- Sliding ring that parts neighbouring ports in a small air valve.
- Sits in a groove of an aluminium spool: root 2.3 mm diameter, 0.8 mm wide, between lands of 4 mm diameter.
- Seals in an anodised bore of 5 mm.
- Each 2.5 mm stroke may carry it into or out of a port chamber, 6.7 mm in diameter and 2.5 mm wide. A ramp 0.45 mm long, opening to 5.4 mm, leads it back.
- Up to 8 bar from either side; dry air filtered to 40 microns; greased once, at assembly; -5 to 50 °C.
- Six rings share one spool, and the drive is weak at low pressure: aim for no more than 0.7 N of drag each.
- 720,000 a year.

Low drag and a firm hold in the groove pull in opposite directions, so the section is wide at its root and narrow at its crest. The ring is 0.8 mm wide and fills the groove. Over the outer 0.5 mm its flanks slope in to a flat only 0.24 mm wide, and just that rubs.

It is moulded in NBR with a 2.1 mm hole and a 5.12 mm outside. Stretching it onto the 2.3 mm root grips the spool and swells the outside a little further, so the crest is squeezed by roughly 0.1 mm on the radius. The lands hold 0.85 mm of the ring's depth, which keeps air from lifting it out as it crosses a chamber.

The press mould has to part at the crest, where the ring is widest: parted at a side face, it would trap the ring behind a lip 0.5 mm deep. The line runs along one edge of the flat, so flash falls where the ring seals, and the rings are tumbled frozen to take it off. Drag is to be measured on greased rings.

The model, in build123d:

```python
"""Spool seal."""

from build123d import *

BORE = 5
RING_W, RING_ROOT, RING_STRETCH, RING_OVERSIZE = 0.8, 2.3, 0.2, 0.12
CUT = Mode.SUBTRACT


def turned(*outline):
    """An outline of (diameter, z) revolved about z."""
    with BuildPart() as piece:
        with BuildSketch(Plane.XZ):
            Polygon(*[(d / 2, z) for d, z in outline], align=None)
        revolve(axis=Axis.Z)
    return piece.part


def tube(outside, inside, length, z=0):
    return turned((inside, z), (outside, z), (outside, z + length), (inside, z + length))


root = RING_ROOT
bore = BORE

with BuildPart() as ring:
    add(tube(bore + RING_OVERSIZE, root - RING_STRETCH, RING_W, -RING_W / 2))
    with BuildSketch(Plane.XZ), Locations(((bore + RING_OVERSIZE) / 2, 0)):
        Polygon((0, 0.12), (0, RING_W / 2), (-0.5, RING_W / 2), align=None)
        mirror(about=Plane.XZ)
    revolve(axis=Axis.Z, mode=CUT)

result = ring.part
```
